A control head of under 2 kg sits on a valve's drive, flange on flange, and must come off with a screwdriver. Heights count from the joint between the flanges: each is 112 mm across, 3 mm thick at its rim and 4 mm at its root, where the neck is 104 mm. This part grips the front half of their circumference; a matching grip behind the axis takes two 3.9 x 25 mm tapping screws, 63.5 mm to either side of the axis, and the pull of these screws has to press the flanges together. It is hosed down daily, and 1,800 are needed a year.

The flanges taper, so a half ring with a tapered groove turns the screws' pull into a grip. Its flanks match the flanges at 14°, and wedge them together as the screws draw it in. It stops 1 mm short of the middle plane, so the halves never meet before the flanges are tight.

The ring is 119 mm outside, 106 mm inside and 11 mm wide, with 3 mm of wall behind the groove. The lugs end 13 mm in front of the axis, so a 25 mm screw reaches 12 mm behind it, into the other half. Their holes start at 4.4 mm and clear the screw all the way through.

Glass-filled polyamide stands the washing, and 1,800 a year pay for a mould. It opens along the screws, so groove and holes need no slide. The lugs' thick roots are cored out from the parting face.

The model, in CadQuery:

```python
"""Front clamp."""

from math import radians, tan
import cadquery as cq

SLIP = 0.1
EDGE = 0.5
DRAFT = 1  # degrees, on mouldings
TAPPING_CLEAR = 4.3
CLAMP_D = 119
CLAMP_BORE = 106
CLAMP_W = 11
RIM_D, RIM_T, RIM_ROOT_T = 112, 3, 4  # the tapered flanges under the clamp ring
LUG_R, LUG_D, LUG_LENGTH, CLAMP_GAP = 63.5, 10, 13, 2
TOP_NECK_D = 104


def cored_hole(point, direction, d, depth, draft=DRAFT / 2):
    """A moulded hole that is d across at the point and narrows along the direction."""
    return cq.Workplane(
        obj=cq.Solid.makeCone(
            d / 2, d / 2 - depth * tan(radians(draft)), depth, cq.Vector(*point), cq.Vector(*direction)
        )
    )


hole_d = TAPPING_CLEAR

slope = (RIM_ROOT_T - RIM_T) / (RIM_D - TOP_NECK_D)
side, mouth, root = CLAMP_W / 2, RIM_T + slope * (RIM_D - CLAMP_BORE), RIM_T - slope

ring_profile = (
    cq.Sketch()
    .polygon([
        (CLAMP_BORE / 2, -side),
        (CLAMP_D / 2, EDGE - side),
        (CLAMP_D / 2, side - EDGE),
        (CLAMP_BORE / 2, side),
        (CLAMP_BORE / 2, -side),
    ])
    .vertices(">X")
    .fillet(4.5)
)
ring = cq.Workplane("XZ").placeSketch(ring_profile).revolve(360, (0, 0, 0), (0, 1, 0))

lugs = (
    cq.Workplane("ZX")
    .pushPoints([(0, 3 - LUG_R), (0, LUG_R - 3)])
    .slot2D(LUG_D + 6, LUG_D, 90)
    .extrude(LUG_LENGTH, taper=DRAFT)
)

groove = (
    cq.Workplane("XZ")
    .polyline([
        (0, -mouth),
        (CLAMP_BORE / 2, -mouth),
        (RIM_D / 2 + EDGE, -root),
        (RIM_D / 2 + EDGE, root),
        (CLAMP_BORE / 2, mouth),
        (0, mouth),
    ])
    .close()
    .revolve(360, (0, 0, 0), (0, 1, 0))
)
bore = cq.Workplane("XY").circle(CLAMP_BORE / 2).extrude(CLAMP_W, both=True)
half = (
    cq.Workplane("XY")
    .box(2 * CLAMP_D, CLAMP_D, 2 * CLAMP_W, centered=(True, False, True))
    .translate((0, CLAMP_GAP / 2, 0))
)

part = ring.union(lugs).cut(groove).cut(bore).intersect(half)
for x in (-LUG_R, LUG_R):
    part = part.cut(cored_hole((x, LUG_LENGTH, 0), (0, -1, 0), hole_d + SLIP, LUG_LENGTH))
for x in (-RIM_D / 2, RIM_D / 2):  # the lugs' roots are cored out
    part = part.cut(cored_hole((x, 0, 0), (0, 1, 0), LUG_D / 2, LUG_LENGTH - 2, DRAFT))

result = part
```
